A small black servo needs its type shown on one long side.

- The side is 23 mm long, with 1 mm radii at its upright corners, and 15 mm high up to the fixing tabs.
- A joint between two plastic housings crosses it 7 mm above the bottom. The faces above and below lean back by 0.5° each. The label should bridge this joint and show whether it has been opened.
- Screw recesses cut into the lower corners, up to 3 mm above the bottom.
- The body is 11.5 mm wide and passes through an 11.9 mm panel opening with the label on.
- Handling, dust and 0 to 50 °C must not lift it.
- 500,000 a year.

Thickness comes first, because the opening leaves only 0.4 mm over the body's width. Adhesive PET film 0.1 mm thick makes the body 11.6 mm wide and leaves 0.3 mm. It also bends easily over the 1° crease at the joint, and it resists handling and damp better than paper.

The label is 21 x 10.2 mm. Its length is the side's 23 mm less the two 1 mm corner radii, so no edge is bent round a corner where it could lift. Set against the tabs, it reaches down to 15 − 10.2 = 4.8 mm. That is 2.2 mm past the joint, enough to stick to both housings, and still clear of the screw recesses.

It is a plain rectangle with 0.1 mm corner radii, die cut from the film.

The film is a tamper-evident PET, 0.1 mm thick with its adhesive, because the label must show whether the joint has been opened. Plain PET film is stronger than its adhesive's grip, so the 2.2 mm below the joint could be peeled up whole and pressed back. In this film a coloured layer under the clear PET splits in a pattern when it is lifted from the housings' plastic, and the pattern still shows through the face after the film is pressed back. It repeats every 2 mm or less up the side, so the 2.2 mm strip shows it whole, and the type is printed above the joint, where it doesn't hide it.

CAD program (CadQuery, mm):

```python
"""Side label, drawn flat. Its origin is the middle of the adhesive face, 9.9 mm above the servo's bottom; x runs along the side, y up it and z outward."""

import cadquery as cq

LABEL_T = 0.1  # tamper-evident PET with its adhesive
SIDE_LABEL = (21, 10.2)
LABEL_R = 0.1

result = (
    cq.Workplane("XY")
    .rect(*SIDE_LABEL)
    .extrude(LABEL_T)
    .edges("|Z")
    .fillet(LABEL_R)
)
```
